Safety fences beside a woodworking machine stand on posts of 50 x 50 mm tube, 2.2 m high, and each post needs a base on the concrete floor. The post is welded on in the middle. Two M10 floor anchors hold the base, one on either side of the fence line, 150 mm apart. Design for someone falling against the fence with 500 N at a height of 1.1 m, from either side; along the fence the panels brace the posts. The yearly need is 1200.

The load tips the post across the fence line, so the base is long that way and short along it: 200 x 90 mm, 12 mm thick, laser-cut from S235 with 10 mm corners.

The moment is 500 x 1.1 = 550 N m. The plate tips about its end, 175 mm from the far anchor, which pulls with 3.1 kN. The same force presses up on the plate's end, 75 mm from the post's face, and bends it most there: 236 N m on a section of 90 x 12 mm gives 109 MPa. S235 takes that twice over. At 8 mm it would be 246 MPa, past its yield point.

The anchor holes are 11 mm, 25 mm from the ends, and leave 50 mm to the post for a socket on the screw's head. The plate is symmetrical, so either end may face the machine. But the square post also fits a quarter turn off. Both anchors would then stand on the fence line, only 45 mm from the edge about which the plate tips, and pull with 6.1 kN each. So the post is welded on with the face that has the holes for the panels' screws toward an anchor hole, and this is checked before welding.

The part in CadQuery (millimetres):

```python
"""Fence foot."""

import cadquery as cq

CLEARANCE = {4: 4.5, 5: 5.5, 6: 6.6, 8: 9, 10: 11, 2.9: 3.2, 4.8: 5.5}

FENCE_FOOT = (200, 90, 12)
FENCE_ANCHORS = [(x, 0) for x in (-75, 75)]


def make_fence_foot():
    return (
        cq.Workplane("XY")
        .box(*FENCE_FOOT, centered=(True, True, False))
        .edges("|Z")
        .fillet(10)
        .faces(">Z")
        .workplane(origin=(0, 0, FENCE_FOOT[2]))
        .pushPoints(FENCE_ANCHORS)
        .hole(CLEARANCE[10])
    )


result = make_fence_foot()
```
